The sweeping roller of our machine hangs on two arms that share one cross shaft. This part is the bearing of that shaft in the chassis, one on each side, 400 a year.

The shaft is 31.75 mm in diameter, zinc-plated steel. The chassis plate is 6.35 mm thick with a 38 mm hole. Outside the plate, the flat end of a 50 mm hub on the shaft stands 2.5 mm from its face and must not rub on the steel. Inside there is free length.

The shaft only rocks, about 6 degrees one way and 13 the other, as the roller follows the floor or is lifted. The most it puts on one bearing is 1 kN. Wet grit and dust are everywhere, and nobody will grease it.

Slow rocking, dirt and no grease point to a plastic bush. Acetal runs dry on zinc-plated steel and does not rust into the plate. At this number it is turned from bar.

The bush is 12 mm long. Over a 32 mm bore, 1 kN gives 1,000 / (32 × 12) = 2.6 MPa, which is light for acetal.

A 46 mm flange, 2 mm thick, lies outside the plate. It takes the hub's side thrust and leaves 0.5 mm of the 2.5 mm gap as play. The body passes the plate and stands 3.65 mm out inside, which lengthens the bearing beyond the plate's own thickness.

The seat is 38.15 mm, a soft press in the 38 mm hole. Pressing closes the bore by up to the same amount, so the bore is 32 mm and about 0.1 mm of play remains.

CAD program (CadQuery, mm):

```python
"""Shaft bush."""

import cadquery as cq

SHAFT_BUSH = (32, 38, 46, 12)
BUSH_FLANGE = 2
SOFT_PRESS = 0.15


def bush(bore, seat, flange, length, press, edge=0.4):
    """A flanged bush, turned about z from its half section; every outer corner is chamfered."""
    inner, outer, rim = bore / 2, (seat + press) / 2, flange / 2
    return (
        cq.Workplane("XZ")
        .polyline([
            (inner + edge, 0),
            (rim - edge, 0),
            (rim, edge),
            (rim, BUSH_FLANGE - edge),
            (rim - edge, BUSH_FLANGE),
            (outer, BUSH_FLANGE),
            (outer, length - edge),
            (outer - edge, length),
            (inner + edge, length),
            (inner, length - edge),
            (inner, edge),
        ])
        .close()
        .revolve(360, (0, 0), (0, 1))
    )


result = bush(*SHAFT_BUSH, SOFT_PRESS)
```
